- Job: the ground contact under one motor pod of a 149 g quadcopter. It should grip smooth tables and close the pod's well, yet come out again to reach the motor's screws.
- Datum: the pod's flat lower end face, 12.8 mm in outside diameter.
- Well in that face: 10.9 mm in diameter at the mouth, narrowing to 10.6 mm at 11.4 mm depth. Screw heads start 10.1 mm up.
- Below the face there is room for 2 mm.
- Load: about 0.4 N standing. A 1 m fall can bring 1.5 J onto a single foot.
- Dry rooms and gardens, 5 to 35 °C.
- 800,000 a year.

Grip and a push-in fit both call for a soft material, so the foot is moulded in TPE. A 12.6 mm sole, 1 mm thick, covers the pod's end face. A 3 mm plug goes up the well and stays far below the screw heads.

The plug is 10.8 mm across, an easy fit in the 10.9 mm mouth. A bead of 11.4 mm does the holding: the well squeezes it by about 0.27 mm all round. The plug's tip tapers to 10.2 mm so that it finds the hole. It is hollow, with a wall of 0.8 mm at the tip and 1.2 mm at the root, so it can give as the bead passes, and the bead can strip out of the mould's cavity.

The sole does not solve the fall: 1.5 J within 1 mm would mean 1,500 N. It protects the table and gives grip; the pod's supports take the blow.

The model, in CadQuery:

```python
"""Foot. A hollow plug in the well of the motor's screws; its bead is drawn as moulded, and the well squeezes it.

The sole stands on z = 0, the plug points up, and the pod's end face lies at z = FOOT_T.
"""

import cadquery as cq

POD_FOOT_R = 6.4
FOOT_T, FOOT_PLUG, FOOT_BEAD = 1, 3, 0.3
RECESS_R = 5.35

top, r = FOOT_T + FOOT_PLUG, RECESS_R + 0.05
bead = [(r, top - 2.2), (r + FOOT_BEAD, top - 1.7), (r + FOOT_BEAD, top - 1.3), (r - 0.3, top)]

result = (
    cq.Workplane("XZ")
    .moveTo(0, 0)
    .lineTo(POD_FOOT_R - 0.1 - 0.4, 0)
    .tangentArcPoint((POD_FOOT_R - 0.1, 0.4), relative=False)
    .lineTo(POD_FOOT_R - 0.1, FOOT_T)
    .polyline([(r, FOOT_T), *bead, (r - 1.1, top), (r - 1.2, FOOT_T), (0, FOOT_T)], includeCurrent=True)
    .close()
    .revolve(360, (0, 0, 0), (0, 1, 0))
)
```
